- An anchor for the safety line of a 42 kg robot that works on sloping, wet solar panels.
- It stands on the inner face of an 8 mm aluminium side plate, near the robot's tail.
- Two M6 screws come through that plate, 35.06 mm apart. They reach 12 and 13.4 mm past its inner face. The second also holds a pivot, so neither can move.
- A karabiner with a 12 mm bar is clipped in by hand.
- Load: 2 kN, parallel to the plate and along the line of the two screws.
- The line leads off to the rear. A 16 mm spray pipe crosses there, with its axis 25 mm behind the second screw and 15.5 mm higher. One of its nozzles, 14 mm off the plate, reaches 18 mm down from that axis.
- Outdoors, with wash water. Edges must not score the karabiner.
- 300 are needed a year.

The pull runs along the plate, so a flat lug standing on edge takes it in its own plane. I laser-cut it from 10 mm 6061, which leaves 2 mm beside each M6 thread. 

The hole is 18, for a 12 mm bar to swing in, and its centre is only 14 mm off the plate to keep the lever short. Above it 7 mm of metal remains and below it 5 mm, so 2,000 N over 12 × 10 mm² gives a mean of 17 MPa.

As drawn, the karabiner can't follow the pull. The spray pipe starts 9.5 mm behind the lug, too near for a 12 mm bar to pass, and the leg above the lug runs into it, so the line would lever the karabiner against pipe and nozzle. The karabiner must instead clip to a sewn sling, 200 mm long, at most 11 mm wide and rated for the 2 kN, choked round the 7 mm of metal above the hole and led out under the lug, whose lower face is 2.5 mm lower than the nozzle's tip. The edges under the sling must first be rounded to 2 mm, which is more than tumbling gives. Even with the sling at the lug's full height of 30 mm, the far screw would hold only 2,000 × 30 / 42.5 = 1.4 kN.

The base is 50 long. The pull tips the lug with 2,000 × 14 = 28 N m, and the far screw, 42.5 mm from the edge it tips on, holds that with about 660 N. Both threads are 15 deep, so each screw uses its full reach. The hole and threads are made in a jig, and tumbling rounds the edges before coating.

The model, in build123d:

```python
"""Line eye. The plate's inner face is y = 0, and the lug stands toward +y; x runs along the two screws, from midway between them."""

import math
from build123d import *

LEFT, RIGHT = SIDES = (1, -1)
PY = (0, 1, 0)
UP = (0, 0, 1)
G14, G18 = 13.157, 9.728  # ISO 228 pipe threads G1/4 and G1/8
PITCH = {3: 0.5, 4: 0.7, 5: 0.8, 6: 1, 8: 1.25, 10: 1, 12: 1.5, G18: 0.907, G14: 1.337}
TAP_DRILL = {3: 2.5, 4: 3.3, 5: 4.2, 6: 5, 8: 6.8, 10: 9, 12: 10.5, G18: 8.8, G14: 11.8}
PIVOT_Y = 338
PIVOT_Z = 60
BLANK_SCREW = (303, 62)
EYE, EYE_HOLE, EYE_HOLE_Y, EYE_THREAD = (50, 30, 10), 18, 14, 15  # for a safety line, rated 2 kN, inside the right side plate's tail


def outline(corners, plane=Plane.XY):
    """A sketch through corners (u, v), or (u, v, radius) where they are rounded."""
    with BuildSketch(plane) as sketch:
        Polygon(*[c[:2] for c in corners], align=None)
        for u, v, radius in [c for c in corners if len(c) > 2]:
            fillet(sketch.vertices().sort_by_distance((u, v, 0))[0], radius)
    return sketch.sketch


def slab(corners, plane, thickness, mode=Mode.ADD):
    extrude(outline(corners, plane), amount=thickness, dir=plane.z_dir, mode=mode)


def rod(points, way, d, length, mode=Mode.ADD):
    with Locations(*[Plane(p, z_dir=way) for p in points]):
        Cylinder(d / 2, length, align=(Align.CENTER, Align.CENTER, Align.MIN), mode=mode)


def drill(points, way, d, depth):
    rod(points, way, d, depth, Mode.SUBTRACT)


def tap(points, way, size, depth):
    """A blind thread; its tap drill goes three pitches further."""
    drill(points, way, size, depth)
    drill(points, way, TAP_DRILL[size], depth + 3 * PITCH[size])


PIVOTS = [(-PIVOT_Y, PIVOT_Z), (PIVOT_Y, PIVOT_Z)]
EYE_SCREWS = [BLANK_SCREW, PIVOTS[1]]

w, h, t = EYE
with BuildPart() as part:
    slab([(-w / 2, 0), (w / 2, 0), (w / 2, h, 9), (-w / 2, h, 9)], Plane.XY.offset(-t / 2), t)
    drill([(0, EYE_HOLE_Y, -t / 2)], UP, EYE_HOLE, t)
    tap([(s * math.dist(*EYE_SCREWS) / 2, 0, 0) for s in SIDES], PY, 6, EYE_THREAD)

result = part.part
```
